Two battery packs, 3 kg together, lie on this plate of a quadcopter under 25 mm webbing, and at 2 g they pull on it with 60 N; 400 plates a year are needed. From the craft's centre, with y toward the tail, it rests on M3-tapped posts at (±19.5, -158.5), (±67.9, ±60.6) and (±14, 154), takes the 12 x 3 mm tabs of two camera cheeks at (±11, -151), and lets battery leads 5.3 mm thick rise at x = ±5.5 from about y = 160. Live circuit boards lie 9 mm below and their screw tips 1.5 mm below, and rotor discs of 190.5 mm radius turn just above it about (±241, ±215).

Live boards so close below call for an insulator, so the plate is 3 mm phenolic laminate, routed from sheet. It is 164 mm wide, and its corners stay about 18 mm outside the rotor discs.

Packs must lie flat, so the eight screw holes are countersunk to 6.72 mm. Strap slots 30 x 3.5 mm stand at (±75.5, ±45), with two of 29 x 8 mm on the centre line so that each pack can have its own straps. Their edges are rounded to 1 mm, because a sharp edge would cut webbing.

The tab slots are 3.5 x 12.2 mm with a round ear at each corner, since a router can't cut a square one. A notch 17.4 mm wide passes the leads. Four large windows, each with a tongue, take out mass.

CAD program (CadQuery, mm):

```python
"""Top plate."""

import math
import cadquery as cq

MOTOR_X, MOTOR_Y = 241, 215
ARM_ANGLE = math.degrees(math.atan2(MOTOR_Y, MOTOR_X))
ROTORS = {"front left": (1, -1, 1, -5), "front right": (-1, -1, -1, 65), "rear right": (-1, 1, 1, -5), "rear left": (1, 1, -1, 65)}
QUARTERS = [rotor[:2] for rotor in ROTORS.values()]
SIDES = (1, -1)
TOP_T = 3
CHEEK_T = 3
M3_CLEAR = 3.2
SUNK_HEAD = 6.72  # ISO 10642 M3
EDGE_BREAK, STRAP_ROUND = 0.4, 1  # on both faces of the plate: a chamfer on outlines and openings, a radius where a strap turns
NOSE_POST, TAIL_POST = (19.5, -158.5), (14, 154)
CORNER_POST = 91
TOP_OUTLINE = [(24.5, -165, 5), (28.5, -120, 8), (62, -97, 10), (67, -87, 6), (82, -81, 5), (82, 73, 7), (68, 81, 8), (63, 90, 10),
               (29, 113, 14), (22, 140, 30), (20, 161, 5), (8.7, 161, 3), (8.7, 147, 4)]
WINDOW_X = 42
FRONT_WINDOW = [(5, 9, 3), (17, 9, 6), (27.5, -23, 16), (7, -76, 7)]  # half widths from the window's middle
FRONT_TONGUE = [(4.5, -13, 1.6), (11, -11, 0.6), (6, -23, 12), (5.5, -36, 30), (0, -68, 1)]  # a barbed spear
REAR_WINDOW = [(5, 21, 2.5), (24, 21, 8), (11, 80, 10)]
REAR_TONGUE = [(5, 27, 2.5), (14, 33, 4), (3.5, 62, 3)]
STRAP_SLOT_X, STRAP_SLOT_Y, STRAP_SLOT, MIDDLE_SLOT = 75.5, 45, (30, 3.5), (29, 8)  # for 25 mm battery straps
NOSE_SLOTS = [(8, -104, 18, 4, -50), (17, -129, 15, 3.2, 90)]  # x, y, length, width, angle
TAIL_SLOTS = [(16.5, 102, 11, 4, 90)]
TAIL_VENT = [(3, 142, 2), (17, 142, 2), (9, 118, 2)]
CAMERA_W = 19
CHEEK_X = (CAMERA_W + CHEEK_T) / 2
TAB_Y = -151
TAB_L = 12
TAB_END_PLAY, TAB_INNER_PLAY, TAB_OUTER_PLAY, TAB_EAR = 0.1, 0.15, 0.35, 1.1
TAB_SLOT_X, TAB_SLOT = CHEEK_X + (TAB_OUTER_PLAY - TAB_INNER_PLAY) / 2, (CHEEK_T + TAB_INNER_PLAY + TAB_OUTER_PLAY, TAB_L + 2 * TAB_END_PLAY)


def polar(radius, angle):
    return radius * math.cos(math.radians(angle)), radius * math.sin(math.radians(angle))


def on_arm(along, across=0, sx=1, sy=1):
    """The craft's x and y of a place on the arm in that quarter."""
    (ux, uy), (vx, vy) = polar(along, ARM_ANGLE), polar(across, ARM_ANGLE + 90)
    return sx * (ux + vx), sy * (uy + vy)


def pair(x, y):
    return [(side * x, y) for side in SIDES]


def four(x, y):
    return [(sx * x, sy * y) for sx, sy in QUARTERS]


def both_halves(half):
    return [*half, *[(-x, y, radius) for x, y, radius in reversed(half) if x]]


def outline(corners):
    """A closed wire through corners (x, y, radius), each rounded to its radius."""
    points, turns = [cq.Vector(x, y) for x, y, _ in corners], []
    for k, (_, _, radius) in enumerate(corners):
        here = points[k]
        back, ahead = (points[k - 1] - here).normalized(), (points[(k + 1) % len(points)] - here).normalized()
        half = math.acos(max(-1, back.dot(ahead))) / 2
        run = radius / math.tan(half)
        crown = here + (back + ahead).normalized() * (radius / math.sin(half) - radius)
        turns.append((here + back * run, crown, here + ahead * run))
    last = turns[-1][2]
    path = cq.Workplane("XY").moveTo(last.x, last.y)
    for start, crown, end in turns:
        path = path.lineTo(start.x, start.y).threePointArc(crown, end)
    return path.close()


CORNER_POSTS = four(*on_arm(CORNER_POST))
EDGE_STRAPS = four(STRAP_SLOT_X, STRAP_SLOT_Y)
MIDDLE_STRAPS = [(0, side * STRAP_SLOT_Y) for side in SIDES]
TOP_SCREWS = [*pair(*NOSE_POST), *CORNER_POSTS, *pair(*TAIL_POST)]


def tab_slot():
    """A slot with an ear at each corner, around the origin."""
    x, y, ear = TAB_SLOT[0] / 2, TAB_SLOT[1] / 2, TAB_EAR
    return (
        cq.Workplane("XY")
        .moveTo(-x, y)
        .lineTo(x, y)
        .threePointArc((x + ear, y - ear), (x, y - 2 * ear))
        .lineTo(x, 2 * ear - y)
        .threePointArc((x + ear, ear - y), (x, -y))
        .lineTo(-x, -y)
        .threePointArc((-x - ear, ear - y), (-x, 2 * ear - y))
        .lineTo(-x, y - 2 * ear)
        .threePointArc((-x - ear, y - ear), (-x, y))
        .close()
    )


def on_strap_slot(edge):
    center = edge.Center()
    return any(
        abs(center.x - x) < width and abs(center.y - y) < length / 2
        for places, (length, width) in ((EDGE_STRAPS, STRAP_SLOT), (MIDDLE_STRAPS, MIDDLE_SLOT))
        for x, y in places
    )


front = [*FRONT_WINDOW, *both_halves(FRONT_WINDOW)[len(FRONT_WINDOW):], *reversed(both_halves(FRONT_TONGUE))]
rear = [*REAR_WINDOW, *both_halves(REAR_WINDOW)[len(REAR_WINDOW):], *reversed(both_halves(REAR_TONGUE))]

plate = outline(both_halves(TOP_OUTLINE)).extrude(TOP_T)
for side in SIDES:
    plate = plate.cut(outline(front).extrude(TOP_T).translate((side * WINDOW_X, 0, 0)))
    plate = plate.cut(outline(rear).extrude(TOP_T).translate((side * WINDOW_X, 0, 0)))
    plate = plate.cut(tab_slot().extrude(TOP_T).translate((side * TAB_SLOT_X, TAB_Y, 0)))
    plate = plate.cut(outline([(side * x, y, radius) for x, y, radius in TAIL_VENT]).extrude(TOP_T))
    for x, y, length, width, angle in NOSE_SLOTS + TAIL_SLOTS:
        plate = plate.cut(cq.Workplane("XY").pushPoints([(side * x, y)]).slot2D(length, width, side * angle).extrude(TOP_T))
plate = plate.faces("|Z").edges().chamfer(EDGE_BREAK)

for places, slot in ((EDGE_STRAPS, STRAP_SLOT), (MIDDLE_STRAPS, MIDDLE_SLOT)):
    plate = plate.cut(cq.Workplane("XY").pushPoints(places).slot2D(*slot, 90).extrude(TOP_T))
plate = plate.faces("|Z").edges().filter(on_strap_slot).fillet(STRAP_ROUND)

# flush under the packs
result = plate.faces(">Z").workplane(origin=(0, 0, TOP_T)).pushPoints(TOP_SCREWS).cskHole(M3_CLEAR, SUNK_HEAD, 90)
```
